Where a sprayer's leg meets its skid we need a joint that holds both tubes at a right angle.

Take the skid's axis as datum. The skid is a 16 mm tube that passes straight through and has no holes; it must be free to slide and turn until the gear is lined up on a flat table. The leg is a 20 mm tube with a 1 mm wall. Its end is 19 mm from the datum, and a 2.9 mm hole crosses it at 30 mm, square to the skid. The ground is 14 mm below the skid's axis, and the joint mustn't touch it.

A 3 g landing puts 110 N through each leg. Wet soil and chemicals get everywhere. Quantity is 1,200 a year.

One slit is enough to clamp two tubes if the skid is gripped first. So the skid's bore is 16.05 mm, nearly a fit, and the leg's is 20.3 mm. An M2.5 pinch screw at 13.5 mm closes the slit on the skid before the leg can stop it. It sits midway, with 4 mm of metal to the skid's bore and 4 mm to the leg's seat. A second M2.5 bolt goes through the leg's own hole at 30 mm, so the leg can neither turn nor pull out.

The body is a 23.5 mm barrel with a ball end, turned and bored from 6061-T6, then cross-bored, drilled and slit on the mill. The ball's radius of 11.75 mm keeps it 2 mm off the ground. Two flats, 22.6 mm apart, seat the screw heads and the nut. The leg enters 19 mm deep, past a small lead-in.

The part in CadQuery (millimetres):

```python
"""Tee."""

import math

import cadquery as cq

M25_CLEAR = 2.9
SLIT = 1.5
LEAD_IN = 0.4
LEG_D = 20
SKID_D = 16
BARREL_D = 23.5
TEE_L, TEE_FLATS, LEG_START, TEE_BOLT, TEE_PINCH = 38, 22.6, 19, 30, 13.5
TEE_LEG_SEAT, TEE_SKID_SEAT = LEG_D + 0.3, SKID_D + 0.05  # one slit serves both, and closes on the skid before the leg stops it

r = BARREL_D / 2
tee = (
    cq.Workplane("XZ")
    .moveTo(0, -r)
    .threePointArc((r * math.sqrt(0.5), -r * math.sqrt(0.5)), (r, 0))
    .lineTo(r, TEE_L)
    .lineTo(0, TEE_L)
    .close()
    .revolve(360, (0, 0, 0), (0, 1, 0))
    .intersect(cq.Workplane("XY").box(TEE_FLATS, 2 * BARREL_D, 4 * TEE_L))
    .faces(">Z")
    .workplane(origin=(0, 0, TEE_L))
    .cskHole(TEE_LEG_SEAT, TEE_LEG_SEAT + 2 * LEAD_IN, 90, depth=TEE_L - LEG_START)
)

skid = cq.Workplane("XZ").circle(TEE_SKID_SEAT / 2).extrude(BARREL_D, both=True)
slit = cq.Workplane("XY").box(SLIT, 2 * BARREL_D, TEE_L, centered=(True, True, False))
tee = tee.cut(skid).cut(slit)

bolt = cq.Workplane("YZ", origin=(0, 0, TEE_BOLT)).circle(M25_CLEAR / 2).extrude(BARREL_D, both=True)
pinch = cq.Workplane("YZ", origin=(0, 0, TEE_PINCH))
tee = (
    tee.cut(bolt)
    .cut(pinch.circle(1.25).extrude(BARREL_D, both=True))
    .cut(pinch.circle(M25_CLEAR / 2).extrude(BARREL_D))
)

result = tee
```
